Four small pawls swing on pivots round the foot of a model capstan's wooden barrel and stop it from running back. This band goes round the foot and carries the pivots. One per model, 25 a year.

Heights are from the pivots' level, radii from the barrel's axis:
- Pivots: four, 90 degrees apart. Each has an M3 x 0.5 thread, relieved for the first 1.1 mm under its shoulder, then a plain 2.35 mm point that enters the wood. The shoulders seat at 63 mm radius.
- The barrel's foot steps out to 62 mm radius at 3.2 mm above; below that the wood can be turned to suit the band.
- Steel pins stick out of the barrel below the band, their tops 3.5 mm down.
- One pawl may take the whole load: 16 N, acting 3.7 mm outside the shoulder.
- Visitors' fingers reach it.

Pivots screwed straight into the barrel would work loose, because each pawl pulls on its pivot from the side and the wood round the thread gives. A steel band holds the threads and spreads the load round the foot.

I roll it from mild steel strip, weld it and tumble it to break the edges. A rolled ring is never exact, so the wooden seat is turned to fit the finished band.

The outside is 63 mm in radius, where the pivots seat. With 3 mm of thickness, 1.9 mm of thread is left behind the relief, nearly four turns. The load on it is 16 x 3.7, about 60 N mm at the band's face.

The height is 6.4 mm, centred on the pivots. The top edge meets the step in the barrel, the bottom clears the pins by 0.3 mm, and 1.7 mm of steel remains above and below each hole. The pivots' plain points pin the band to the barrel, so it needs no other fixing.

CAD program (CadQuery, mm):

```python
"""Foot band."""

import cadquery as cq

BAND_R, BAND_T, BAND_H = 63, 3, 6.4
PAWL_THREAD = 3
PAWLS = [(67.5, 1), (157.5, -1), (247.5, 1), (337.5, -1)]  # angle on the barrel, and the way it points

PAWL_ANGLES = [a for a, way in PAWLS]

band = cq.Workplane("XY").circle(BAND_R).circle(BAND_R - BAND_T).extrude(BAND_H / 2, both=True)

for angle in PAWL_ANGLES:
    hole = (
        cq.Workplane("YZ")
        .circle(PAWL_THREAD / 2)
        .extrude(BAND_R + BAND_T)
        .rotate((0, 0, 0), (0, 0, 1), angle)
    )
    band = band.cut(hole)

result = band
```
